After winding, each of the 12 slots in a motor's stator must be shut toward the rotor, and the two coils in it, which belong to different phases of a 250 V supply, must be kept apart. Measured from the motor's axis, the slot's mouth is 3.2 mm wide and ends at 41.6 mm, the coils begin at 44 mm along their own teeth, a lane 3.2 mm wide stays free between them, and the lined slot bottom lies at 60.8 mm; a 0.25 mm liner laps 3.8 mm under each lip of the mouth. The core is 90 mm long, its liners stand 3 mm out at both ends, the whole is soaked in resin and may reach 150 °C, at which the winding's thermistors respond, and 36,000 pieces are needed a year.

One section can do both jobs: a T whose head shuts the mouth and whose web stands between the coils. The section is constant, so it is bought as a profile and sawn to length, which suits 36,000 simple pieces.

The head is about 10.5 mm wide and cannot fall through the 3.2 mm mouth. Its sloping underside follows the lips with 0.1 mm of play to the liner. The web is 2 mm thick, which leaves 0.6 mm a side in the lane to slide it in, and it ends at 60.3 mm, 0.5 mm short of the lined bottom in the middle and 0.25 mm at its corners, as the bottom is roof-shaped.

At 96 mm it is as long as the liners, so the creepage path at the core's ends is kept. The wedge is of glass-epoxy laminate of class F, for 155 °C, which insulates and is stiff enough to be pushed in. Phenolic laminate does both too, but its usual grades, on paper or cotton, stand only about 120 °C for long, 30 °C less than the winding may reach. The glass soon blunts a steel saw, so the profile is cut with a diamond blade, and the dust is drawn off. Class F leaves only 5 °C over the winding's 150 °C, and the wedge's life at that temperature has to be tested.

The model, in CadQuery:

```python
"""Slot wedge. A T: its head shuts the slot between the liner's lips and the coils, and its web stands in the lane between the coils. Of glass-epoxy laminate, class F."""

import math
import cadquery as cq

HOUSING_L = 90
TEETH = 12
TOOTH_W = 12
SHOE_ROOT = 43
SHOE_TIP = 41.6
SLOT_MOUTH = 3.2
HALF_TOOTH = 180 / TEETH
LINER_T = 0.25
LINER_LIP = 3.8
LINER_PROUD = 3
LINER_L = HOUSING_L + 2 * LINER_PROUD
WEDGE_PLAY, SEPARATOR_T, SEPARATOR_TO = 0.1, 2, 60.3  # the wedge's web stands between the two phases of a slot
COIL_FROM = 44


def turned(point, angle):
    """The point turned about the axis."""
    c, s = math.cos(math.radians(angle)), math.sin(math.radians(angle))
    return (point[0] * c - point[1] * s, point[0] * s + point[1] * c)


def slope(length, angle):
    return length * math.tan(math.radians(angle))


def beside_tooth(along, off=0):
    """A point of the slot on +x, by its way along the next tooth and its distance from that tooth's flank."""
    return turned((along, -TOOTH_W / 2 - off), HALF_TOOTH)


def mirrored(points):
    return [*[(x, -y) for x, y in points if y], *points[::-1]]


SHOE_ANGLE = math.degrees(math.atan2(beside_tooth(SHOE_ROOT)[1] - SLOT_MOUTH / 2, beside_tooth(SHOE_ROOT)[0] - SHOE_TIP)) - HALF_TOOTH  # between flank and underside


def under_shoe(off):
    """Two points at a distance from a shoe's underside: at the end of the liner's lip, and in the corner to the flank."""
    along, across = turned((-LINER_LIP, -off), SHOE_ANGLE)
    return [beside_tooth(SHOE_ROOT + along, -across), beside_tooth(SHOE_ROOT + slope(off, SHOE_ANGLE / 2), off)]


WEDGE_BACK = (COIL_FROM - SEPARATOR_T / 2 * math.sin(math.radians(HALF_TOOTH))) / math.cos(math.radians(HALF_TOOTH))
WEDGE = mirrored([*under_shoe(LINER_T + WEDGE_PLAY), beside_tooth(COIL_FROM, LINER_T + WEDGE_PLAY), (WEDGE_BACK, SEPARATOR_T / 2), (SEPARATOR_TO, SEPARATOR_T / 2)][::-1])

result = cq.Workplane("XY").polyline(WEDGE).close().extrude(LINER_L)
```
